- Closes the gear case on a robot vacuum's left wheel arm, and is the arm's outer pivot.
- Datum: pivot axis at the motor's face; x to the axle, y up, z outward.
- Gear case: rim at z 16; outline radius 16.5 at x 0, 22 at x 58. Screw bosses (−10.5, 0), (41, ±17).
- Gear pins, 2 mm, ending at z 17.2: x 17.4, seated only 1.4 mm in the case; x 34.8, seated 5 mm, tooth force 33 N across the arm. The first gear's face is at z 10.2.
- Motor pinion: face at z 6.2; it must not walk off its 2 mm shaft, which ends at z 7.
- Wheel housing: 8.3 mm bore, z 20 to 22. Spring and drop switch lie above its roof, and are reached through a slot, z 8.4 to 19.1; the slot's rear end must stop the arm when it has dropped 28°.
- Spring: 0.9 mm wire, hooks on at (−1, 36.2), pulls 15.7 N while the robot stands, and never lets go.
- Drop switch: pressed from (−5.8, 33), z 9 to 12.
- Dust outside, grease inside.
- 500,000 a year.

The spring never lets go and the pins push sideways, so the cover must not creep. Glass-filled nylon, 2.5 mm thick, suits both.

A horn grows from the plate up to the spring. Where it leaves the case the bending moment is 15.7 N × 19.5 mm = 306 N mm, on a section about 10.6 × 2.5 mm: 6.5 MPa. A 5 mm finger on the horn works the drop switch. Horn and finger pass through the slot in the housing's roof with 0.6 mm to spare on each side, and the horn's rear flank lands on the slot's end to stop the dropping arm.

The first pin is held poorly by the case, so a boss reaches down to z 10.4 and supports it along 6.8 mm. The second pin's hole is a slot, free by 0.3 mm each way along the arm. It carries the tooth force across the arm, but moulding shrinkage can't bind the two pins.

A tube round the motor's shaft ends 0.4 mm above the pinion and keeps it on. The pivot is an 8 mm trunnion on a 12 mm shoulder. A lip, 1.5 mm deep, locates the cover inside the case and keeps dust from the grease; it is left out round the axle gear.

CAD program (build123d, mm):

```python
"""Left gear cover."""

import math
from build123d import *

DRAFT = 1
WALL = 2
SMALL_HOLE = 2.5
PINION = 12
WHEEL_TEETH = 46
FINE = 0.6
COARSE = 0.8
FINE_CENTRES, COARSE_CENTRES = (m * (PINION + WHEEL_TEETH) / 2 for m in (FINE, COARSE))
PINION_Z = 2.2
PINION_W = 4
PIN_D = 2
WHEEL_R = 34
ARM = 2 * FINE_CENTRES + COARSE_CENTRES
PIVOT_Z = 30
ARM_X = 127
ARM_TILT = math.degrees(math.asin((WHEEL_R - PIVOT_Z) / ARM))
PIVOT_Y = -ARM * math.cos(math.radians(ARM_TILT))
CASE_NOSE = 16.5
CASE_TAIL = 22
CASE_DEEP = 16
COVER_T = 2.5
TRUNNION_R = 4
CASE_SCREWS = [(-10.5, 0), (41, -17), (41, 17)]
WHEEL_MOTOR = dict(d=24.4, length=30.8, shaft=2, shaft_l=7, boss=6.4, screws=8.5, thread=3)  # 370 can
HORN, HORN_LEAN, HORN_ROOT, HORN_TIP, FINGER_R = 33.5, 14, 7, 3.5, 2.5
HORN_Y, HORN_Z = PIVOT_Y - HORN * math.sin(math.radians(HORN_LEAN)), PIVOT_Z + HORN * math.cos(math.radians(HORN_LEAN))
SPRING_Z = HORN_Z + 3.5
SPRING_WIRE = 0.9
EYE_D = 1.4
EYE_TAB = 3.6
SPRING_START = HORN_Y + HORN_TIP + 1.4
WELL = (106, 149, -77.5, 39)
CUT = Mode.SUBTRACT


def sin(degrees):
    return math.sin(math.radians(degrees))


def cos(degrees):
    return math.cos(math.radians(degrees))


def tan(degrees):
    return math.tan(math.radians(degrees))


def grown(discs, by):
    return [(x, y, r + by) for x, y, r in discs]


def outline(discs, z=0):
    """The line that a band takes round discs (x, y, radius), listed anticlockwise."""
    pairs = list(zip(discs, discs[1:] + discs[:1]))
    normals = [math.atan2(b[1] - a[1], b[0] - a[0]) - math.acos((a[2] - b[2]) / math.dist(a[:2], b[:2])) for a, b in pairs]
    on = lambda disc, angle: (disc[0] + disc[2] * math.cos(angle), disc[1] + disc[2] * math.sin(angle), z)
    edges = []
    for (a, b), start, end in zip(pairs, normals, normals[1:] + normals[:1]):
        sweep = (end - start) % math.tau
        edges += [Edge.make_line(on(a, start), on(b, start)), Edge.make_three_point_arc(on(b, start), on(b, start + sweep / 2), on(b, end))]
    return Wire(edges)


def block(discs, z0, z1, draft=DRAFT):
    """An outline at z0, drawn to z1 and narrowing by the draft; a negative draft widens."""
    if not draft:
        return Solid.extrude(Face(outline(discs, z0)), (0, 0, z1 - z0))
    return Solid.make_loft([outline(discs, z0), outline(grown(discs, -abs(z1 - z0) * tan(draft)), z1)], ruled=True)


def post(x, y, d, z0, z1, draft=DRAFT):
    """A round boss or hole, d across at z0."""
    base, high = Plane((x, y, z0), z_dir=(0, 0, z1 - z0)), abs(z1 - z0)
    return Solid.make_cone(d / 2, d / 2 - high * tan(draft), high, base) if draft else Solid.make_cylinder(d / 2, high, base)


def hole(x, y, d, z0, z1):
    return post(x, y, d, z0, z1, 0)


def turned(points, x=0, y=0):
    """A profile (radius, z) revolved about an upright axis."""
    return Solid.revolve(Face(Wire.make_polygon([(x + r, y, z) for r, z in points])), 360, Axis((x, y, 0), (0, 0, 1)))


def led_in(x, y, d, z0, z1, lead=0.4):
    """A hole from z0 to z1 with a lead-in chamfer at z0."""
    way = math.copysign(lead, z1 - z0)
    return turned([(0, z0), (d / 2 + lead, z0), (d / 2, z0 + way), (d / 2, z1), (0, z1)], x, y)


def slotted(at, toward, d, free, z0, z1, lead):
    """Such a hole for the second of two pins, drawn out each way along the line toward the first."""
    way = (Vector(toward) - Vector(at)).normalized() * free
    discs = [(at[0] + s * way.X, at[1] + s * way.Y, d / 2) for s in (-1, 1)]
    return block(discs, z0, z1, 0) + block(discs, z0 + math.copysign(lead, z1 - z0), z0, -45)


CASE_PLAN = [(0, 0, CASE_NOSE), (ARM, 0, CASE_TAIL)]
PIN_XS, PIN_Z, PIN_L = (FINE_CENTRES, 2 * FINE_CENTRES), 1.2, 16  # the gear pins lie in blind holes at both ends
PIN_SLOT = 0.3  # the cover's hole for the second pin is a slot along the arm: it takes the teeth's force, and the deep seat in the case sets the centres
THIRD_Z = 10.5


def pinion_keeper(x, z, motor):
    """A tube from a cover down over the motor's shaft, so that the pinion can't walk off."""
    end = PINION_Z + PINION_W + 0.4
    return post(x, 0, motor["shaft"] + 3.4, end, z, -DRAFT) - post(x, 0, motor["shaft"] + 0.9, end, z)


top, shoulder, pin_end = CASE_DEEP + COVER_T, WELL[1] - WALL - 0.4 - ARM_X, PIN_Z + PIN_L + 0.2
turn = 90 + HORN_LEAN - ARM_TILT
tip = (HORN * cos(turn), HORN * sin(turn))
at = lambda y: tuple(Vector(y - PIVOT_Y, SPRING_Z - PIVOT_Z).rotate(Axis.Z, -ARM_TILT))[:2]  # on the spring's axis
with BuildPart() as cover:
    add([block(CASE_PLAN, CASE_DEEP, top, 0), block([(0, 0, HORN_ROOT), (*tip, HORN_TIP)], CASE_DEEP, top, 0),
         block([(*at(y), EYE_TAB / 2) for y in (HORN_Y, SPRING_START + 0.4)], CASE_DEEP, top, 0)])
    add(block(grown(CASE_PLAN, -WALL - 0.15), CASE_DEEP, CASE_DEEP - 1.5, 5) - block(grown(CASE_PLAN, -WALL - 1.25), CASE_DEEP, 0, 0) - hole(ARM, 0, 2 * CASE_TAIL - 2.5, 0, top)
        - [hole(x, y, 5.2, 0, top) for x, y in CASE_SCREWS])  # the lip locates the cover and keeps dust from the grease
    add([post(PIN_XS[0], 0, 5, THIRD_Z - 0.1, CASE_DEEP, -DRAFT), post(*tip, 2 * FINGER_R, 9, CASE_DEEP, -0.6)])  # the finger works the drop switch
    add(pinion_keeper(0, CASE_DEEP, WHEEL_MOTOR))
    add(turned([(0, top), (6, top), (6, shoulder), (TRUNNION_R, shoulder), (TRUNNION_R - 0.03, shoulder + 2.6), (TRUNNION_R - 0.4, shoulder + 3), (0, shoulder + 3)]))
    add([post(0, 0, 4.4, shoulder + 3, top - 0.5), post(*tip, 2.2, top, 10.5), hole(*at(SPRING_START + SPRING_WIRE / 2 - EYE_D / 2), EYE_D, CASE_DEEP, top)]
        + [led_in(PIN_XS[0], 0, PIN_D + 0.05, THIRD_Z - 0.1, pin_end, 0.2), slotted((PIN_XS[1], 0), (PIN_XS[0], 0), PIN_D + 0.05, PIN_SLOT, CASE_DEEP, pin_end, 0.2)]
        + [hole(x, y, SMALL_HOLE, CASE_DEEP, top) + hole(x, y, 4.6, CASE_DEEP + 1.2, top) for x, y in CASE_SCREWS], mode=CUT)

result = cover.part
```
